This part hangs under a 171 g drone's chassis, houses its slide-in battery and stands the craft on the ground. Measured from the ground and the craft's middle, the chassis is flat at 22 mm, with 1.35 mm pilot holes 21.4 mm each side, 16 mm ahead and 63 mm behind. The 43 g pack is 33.6 mm wide, lies between 9.1 and 21.6 mm high, and runs from 32 mm ahead to 47.5 mm behind. It leaves rearward. Behind it, latches 9.7 to 18.6 mm high carry barbs that stand out 1.2 mm, with catching faces 52.6 mm behind, and finger grips from 57 to 64 mm behind. A connector of 11 x 4 mm stands at 9 mm height, 6 mm left, from 32.3 to 36.3 mm ahead; the pack mustn't strike it. Both its rear corners are notched over its whole height, 1 mm across and 1.2 mm fore and aft. A charging plug of 10.6 x 8.5 mm enters from the front, 6.6 mm right and 15.3 mm high. A charge lamp shines down 7.8 mm left, 20.5 mm ahead. Make 100,000 a year.

One ABS injection moulding with 1 mm walls does all of this. Its plain side walls guide the pack, and ramps at the mouth lead it in. Two buttressed ribs stop the pack's nose at 32.0 mm, 0.3 mm short of the connector, which stands in a cage 5 mm high with 0.1 mm around it.

The barbs catch in side windows, with nearly 3 mm of wall behind each to take the pull. The windows are open from below, so the mould needs no slides for them. The walls end 55.8 mm behind the middle, ahead of the finger grips; only straps above the latches run on to the rear screws.

The nose slopes, so the two mould halves can meet in the plug's window of 11.4 x 9.8 mm. Slots in the floor vent the pack, and one of them shows the charge lamp. Four drafted feet, 8 mm high, carry the craft.

CAD program (CadQuery, mm):

```python
"""Belly."""

import math
import cadquery as cq

WALL, DRAFT, RIB_DRAFT = 1.0, 1.0, 0.6
CLEAR = 1.9
BELLY_Z = 8.0
FLOOR_Z = 22.0
BELLY, BELLY_FEET = [(18.2, -70), (18.2, 37, 4), (14.4, 49, 3)], [(14.6, -37.5), (14.6, 26.5)]
BELLY_DRAFT = 1.5
BELLY_EDGE = 1.8
BELLY_SCREWS = [(21.4, 16.0), (21.4, -63.0)]
PACK_W = 33.6
PACK_Y = (-47.5, 32.0)
CHARGE_LAMP, USB_X, USB_WINDOW = (-7.8, 20.5), 6.6, (11.4, 10.4, 20.2)  # width, sill and lintel, for a micro-USB plug of 10.6 x 8.5
CONTACT_X = -6.0
BAY_PLUG = (11.0, 4.0)
PLUG_GAP = 0.3
LATCH_TOP = 18.6
LATCH_TIP_Y = -48.8
BARB_Y = -52.6
CATCH_L = 3.0


def across_x(half):
    """A whole plan from its right half."""
    return [*half, *[(-c[0], *c[1:]) for c in half[::-1]]]


def outline(sketch, corners, inset=0.0):
    """A wire counterclockwise through corners (x, y, radius if rounded), drawn in by inset."""
    points = [cq.Vector(*c[:2]) for c in corners]
    for k, corner in enumerate(corners):
        before = (points[k] - points[k - 1]).normalized()
        after = (points[(k + 1) % len(points)] - points[k]).normalized()
        inward = cq.Vector(0, 0, 1).cross(before + after) * (1 / (1 + before.dot(after)))
        point = points[k] + inward * inset
        radius = corner[2] - inset if len(corner) > 2 and corner[2] else 0
        half = before.getAngle(after) / 2
        start, end = point - before * (radius * math.tan(half)), point + after * (radius * math.tan(half))
        sketch = sketch.lineTo(start.x, start.y) if k else sketch.moveTo(start.x, start.y)
        if radius:
            middle = point + (after - before).normalized() * (radius * (1 / math.cos(half) - 1))
            sketch = sketch.threePointArc((middle.x, middle.y), (end.x, end.y))
    return sketch.close()


def rect(x0, x1, y0, y1, radius=0.0):
    return [(x0, y0, radius), (x1, y0, radius), (x1, y1, radius), (x0, y1, radius)]


def both(part):
    return part.mirror("YZ", union=True)


def prism(corners, z0, z1, angle=DRAFT, level=None):
    """An extrusion from z0 to z1 that narrows that way by the draft angle, and has the outline's size at level."""
    grow = 0 if level is None else abs(level - z0) * math.tan(math.radians(angle))
    return outline(cq.Workplane("XY", origin=(0, 0, z0)), corners, -grow).extrude(z1 - z0, taper=angle)


def through(points, reach=100.0):
    """A side profile, extruded both ways from its plane."""
    return outline(cq.Workplane("YZ"), points).extrude(reach, both=True)


def gusset(x, y0, y1, z0, high, low, thickness=0.95):
    """A rib from y0 to y1 whose top falls from high to low."""
    run, fall = y1 - y0, high - low
    rib = prism(rect(x - thickness / 2, x + thickness / 2, y0, y1), z0, high + 1, RIB_DRAFT, level=high)
    return rib.cut(through([(y0 - run, high + fall), (y1 + run, low - fall), (y1 + run, high + fall)]))


PLUG_AT = (CONTACT_X, PACK_Y[1] + PLUG_GAP + BAY_PLUG[1] / 2)


def belly_body(inset):
    """The hull, or the room in it, with its sloping nose."""
    nose, end = 1.15 * inset, BELLY[-1][1]
    plan = across_x([(BELLY[0][0], BELLY[0][1] - 2 * inset), *BELLY[1:]])
    return (
        outline(cq.Workplane("XY", origin=(0, 0, FLOOR_Z)), plan, inset)
        .extrude(BELLY_Z + inset - FLOOR_Z, taper=BELLY_DRAFT)
        .faces("<Z").edges().fillet(BELLY_EDGE - inset)
        .cut(through([(end - 9.6 - nose, BELLY_Z - 0.5), (end + 14, BELLY_Z - 0.5), (end + 14, FLOOR_Z + 5.5), (end + 1.4 - nose, FLOOR_Z + 5.5)]))
    )


CATCH_Y, STRAP_Z, STRAP_END = BARB_Y - 0.2, LATCH_TOP + 0.4, BELLY_SCREWS[1][1] - 2.5
MOUTH_Y = CATCH_Y - CATCH_L
BAY_MOUTH = [(MOUTH_Y + 0.6, BELLY_Z - 2), (MOUTH_Y, STRAP_Z, 1), (STRAP_END + 1.5, STRAP_Z + 0.3), (STRAP_END, FLOOR_Z - 1.4), (STRAP_END - 0.2, FLOOR_Z + 1), (-90, FLOOR_Z + 1), (-90, BELLY_Z - 2)]


def usb_window(y0, y1):
    return rect(USB_X - USB_WINDOW[0] / 2, USB_X + USB_WINDOW[0] / 2, y0, y1)


def barb_windows():
    """Open from below, so that the cavity forms them."""
    return both(prism(rect(PACK_W / 2 - 1.2, BELLY[0][0] + 2, CATCH_Y, LATCH_TIP_Y + 0.8), BELLY_Z - 1, STRAP_Z, RIB_DRAFT, level=STRAP_Z))


def make_belly():
    """The battery bay: its plain walls guide the pack, and end ahead of the pack's finger grips."""
    floor, (plug_w, plug_t), nose, inner = BELLY_Z + WALL, BAY_PLUG, PACK_Y[1], BELLY[0][0] - WALL
    belly = belly_body(0)
    for x, y in BELLY_SCREWS:
        belly = belly.union(both(prism(rect(x - 6, x + 2.3, y - 2.3, y + 2.3, 2.2), FLOOR_Z, FLOOR_Z - 1.2)))
    strap = [(inner, BELLY_SCREWS[1][1]), BELLY_SCREWS[1], (inner + WALL + 0.2, MOUTH_Y + 12), (inner, MOUTH_Y + 12)]
    belly = (
        belly.union(both(prism(strap, FLOOR_Z, FLOOR_Z - 1.2)))
        .cut(belly_body(WALL))
        .cut(through(BAY_MOUTH))
        .cut(barb_windows())
        .cut(prism(usb_window(nose + 6, nose + 21), *USB_WINDOW[1:], 0))
        .cut(both(cq.Workplane("XY", origin=(0, 0, FLOOR_Z - 1.2)).pushPoints(BELLY_SCREWS).circle(CLEAR / 2).extrude(1.2)))
    )

    # Ramps at the mouth, on the floor's edge and the straps' ends
    belly = belly.cut(through([(MOUTH_Y - 1, floor - 0.95), (MOUTH_Y + 2.8, floor + 0.05), (MOUTH_Y - 1, floor + 0.05)], PACK_W / 2 - 1))
    belly = belly.cut(prism(across_x([(inner + 1, STRAP_END - 0.5), (inner - 0.3, STRAP_END + 3)]), FLOOR_Z + 1, STRAP_Z, 0))

    # Buttressed stops for the pack's nose, and a cage for the connector, which stands clear of it
    stop_x = USB_X + USB_WINDOW[0] / 2 + 0.1
    stop = prism(rect(stop_x, inner + 2, nose, nose + 1.2), floor, FLOOR_Z - 1, RIB_DRAFT).intersect(belly_body(WALL / 2))
    belly = belly.union(both(stop))
    belly = belly.union(both(gusset(stop_x + 0.55, nose + 0.6, nose + 7.2, floor, FLOOR_Z - 1.5, floor + 3, 1.0)))
    side, hook, back = [
        prism(bar, floor, floor + 5, RIB_DRAFT, level=floor + 2.5)
        for bar in (
            rect(plug_w / 2 + 0.1, plug_w / 2 + 1.1, -1.9, plug_t / 2 + 1.1),
            rect(plug_w / 2 - 0.9, plug_w / 2 + 1.1, -1.9, -0.9),
            rect(2.5, plug_w / 2 + 1.1, plug_t / 2 + 0.1, plug_t / 2 + 1.1),
        )
    ]
    belly = belly.union(both(side.union(hook).union(back)).translate((*PLUG_AT, 0)))
    lead_in = prism(rect(-plug_w / 2 - 0.5, plug_w / 2 + 0.5, -1.3, plug_t / 2 + 0.5), floor + 5, floor + 4.3, 30)
    belly = belly.cut(lead_in.translate((*PLUG_AT, 0)))

    # Vents, the first of which shows the pack's charge lamp, and feet
    for x in (CHARGE_LAMP[0], CHARGE_LAMP[0] / 3, -CHARGE_LAMP[0] / 3, -CHARGE_LAMP[0]):
        for y in (-6, -42):
            belly = belly.cut(prism(rect(x - 1.4, x + 1.4, y, y + 31, 1.3), BELLY_Z, floor, 0))
    for x, y in BELLY_FEET:
        belly = belly.union(both(prism(rect(x - 1.15, x + 1.15, y - 3.2, y + 3.2, 1.1), BELLY_Z, 0, 2)))
    return belly


result = make_belly()
```
